The caster fork of a toy car swivels under a wooden nose 5 mm thick. Between fork, steel pin and wood a bearing is needed, because the pin alone would crush the wood.

Heights are from the wood's underside, on the swivel axis.

- Wood: from 0 up to 5 mm, with a 4.9 mm hole. We press the part in at the factory.
- Pin: 2 mm steel, right through, held by a 5.5 mm collar against each end of the part.
- Fork: its top plate is 2.5 mm thick with a 4.2 mm hole, its upper face at −2 mm. It turns all round, with 0.25 mm of vertical play.
- Two screw heads on that plate, 5 mm across and 1.4 mm high, circle at 7.3 mm radius.
- Load: 14 N upward from the fork and 285 N·mm of tilting moment.
- Runs dry, indoors. 30,000 a year.

Three diameters on one axis do three jobs.

The spigot, 5 mm across and 5 mm long, is 0.1 mm tight in the wood. Less the 0.3 mm chamfer that starts it in the hole, it presses on the wood with 6 × 285 / (5 × 4.7²) = 15 MPa; the bare 2 mm pin would give 34 MPa.

The flange, 8 mm across and 2 mm thick, seats on the wood and carries the fork's 14 N. It keeps the circling screw heads 0.6 mm below the wood, and passes 0.8 mm inside them.

The journal is 4 mm across and 2.75 mm long: the fork's 2.5 mm plate plus the 0.25 mm of play. The lower collar is pushed home against its end, so the play comes from this length and not from the child's care.

Acetal slides dry on wood and steel and is stiff enough for the press fit. It is moulded, parted at the top of the flange, with a straight 2.1 mm bore and 0.3 mm lead-ins.

The model, in build123d:

```python
"""Swivel bush. Journal, flange and spigot, from below. The pin's two collars seat on its ends.

z = 0 is the journal's lower end, 4.75 mm below the wood's underside.
The constants ending in _Z, and DECK_TOP, are heights above the floor: the wood reaches from DOUBLER_Z to DECK_TOP.
"""

import math
from build123d import *

PLY = 2.5  # basswood model plywood
SLIP_BORE = 2.1
LEAD_IN = 0.3
END_FLOAT = 0.25  # the fork's vertical play, set by the journal's length
DRAFT = math.tan(math.radians(1))
DECK_Z = 39.5
DECK_TOP = DECK_Z + PLY
DOUBLER_Z = DECK_Z - PLY
BUSH_D, BUSH_FLANGE_D, BUSH_FLANGE_L, JOURNAL_D, JOURNAL_L = 5, 8, 2, 4, PLY + END_FLOAT
BUSH_Z = DOUBLER_Z - BUSH_FLANGE_L - JOURNAL_L


def bore_section(low, high, bore, draft=0):
    """Half section of a bore for a 2 mm shaft, with a lead-in at each end; straight unless a draft is given."""
    middle, mouth = (low + high) / 2, bore / 2 + draft * ((high - low) / 2 - LEAD_IN)
    with BuildSketch(Plane.XZ) as section:
        Polygon((0, low), (mouth + LEAD_IN, low), (mouth, low + LEAD_IN), (bore / 2, middle), (mouth, high - LEAD_IN), (mouth + LEAD_IN, high), (0, high), align=None)
    return section.sketch


journal, flange, spigot = JOURNAL_D / 2, BUSH_FLANGE_D / 2, BUSH_D / 2
seat, top = DOUBLER_Z - BUSH_Z, DECK_TOP - BUSH_Z
with BuildPart() as bush:
    with BuildSketch(Plane.XZ) as section:
        Polygon((0, 0), (journal, 0), (journal, JOURNAL_L), (flange - DRAFT * BUSH_FLANGE_L, JOURNAL_L), (flange, seat), (spigot, seat), (spigot, top), (0, top), align=None)
        chamfer([v for v in section.vertices() if v.X > 0 and not 0 < v.Y < top], LEAD_IN)
    revolve(axis=Axis.Z)
    revolve(bore_section(0, top, SLIP_BORE), Axis.Z, mode=Mode.SUBTRACT)

result = bush.part
```
